This disc stops the hand-turned table of a packing machine at three stations, 300 times an hour, and leaving a station should take about 11 N m. A sprung steel roller, 30 mm in diameter, presses inward on it with about 100 N when seated, its centre then 107 mm from the table's axis and in line with a hub thread; it can yield to 115 mm, and lies 1.7 to 10.7 mm below the table's underside. The disc fills the 7.5 mm between table and hub, on the hub's 55.8 mm spigot and six M5 threads on a 72 mm circle; the table rests on it, held by six springs of 62 N beneath, 12 mm across, round 8 mm sleeves that slide through on a 160 mm circle, 30 degrees from the threads (300 discs a year).

A 90 degree notch turns the roller's 100 N into an equal push along the rim, and 100 N x 107 mm gives 10.7 N m, close to the 11 asked for. Three such notches are cut into a 200 mm rim, on which the roller rides with its centre at 115 mm. Their roots have a 6 mm radius, tighter than the roller's 15 mm, so it rests on both flanks and never on the bottom, and that centres the table.

The same three notches meet a steel roller 300 times an hour, so the disc is 42CrMo4, hardened. It is laser-cut oversize; bore, rim and notches are then milled in one set-up, which keeps the stations true to the 56 mm bore. Both faces are ground after hardening, because the table lies on one and the hub on the other.

The M5 holes are countersunk, or the screw heads would lift the table. The sleeve holes are 8.5 mm: the sleeves slide freely, and the 12 mm springs still find a seat around them.

CAD program (CadQuery, mm):

```python
"""Index disc, about the table's axis: z = 0 is the face on the hub, z = DISC_T the table's underside."""

import math
import cadquery as cq

STATIONS = 3
DISC_D, DISC_T, DISC_BORE, NOTCH_DROP, NOTCH_R = 200, 7.5, 56, 8, 6  # hardened, both faces ground
HUB_PCD = 72
TABLE_PCD = 160
SLEEVE_HOLE = 8.5
ROLLER_D = 30
X_PIVOT = (DISC_D + ROLLER_D) / 2
CLEAR = {3: 3.4, 4: 4.5, 5: 5.5, 6: 6.6, 8: 9, 10: 11, 12: 13.5}
SINK = 2.24  # head of an ISO 10642 screw, in diameters

apex = X_PIVOT - NOTCH_DROP - ROLLER_D / 2 * math.sqrt(2)  # of the 90 degree notch
notch = cq.Workplane("XY").polyline([(0, 0), (30, -30), (30, 30)]).close().extrude(DISC_T)
notches = (
    cq.Workplane("XY")
    .polarArray(apex, 0, 360, STATIONS)
    .eachpoint(lambda loc: notch.val().moved(loc))
)

disc = (
    cq.Workplane("XY")
    .circle(DISC_D / 2)
    .extrude(DISC_T)
    .cut(notches)
    .edges("|Z")
    .fillet(NOTCH_R)
)

disc = (
    disc.faces(">Z")
    .workplane(origin=(0, 0, 0))
    .hole(DISC_BORE)
    .polarArray(HUB_PCD / 2, 0, 360, 2 * STATIONS)
    .cskHole(CLEAR[5], SINK * 5, 90)
    .polarArray(TABLE_PCD / 2, 30, 360, 2 * STATIONS)
    .hole(SLEEVE_HOLE)
)

result = disc
```
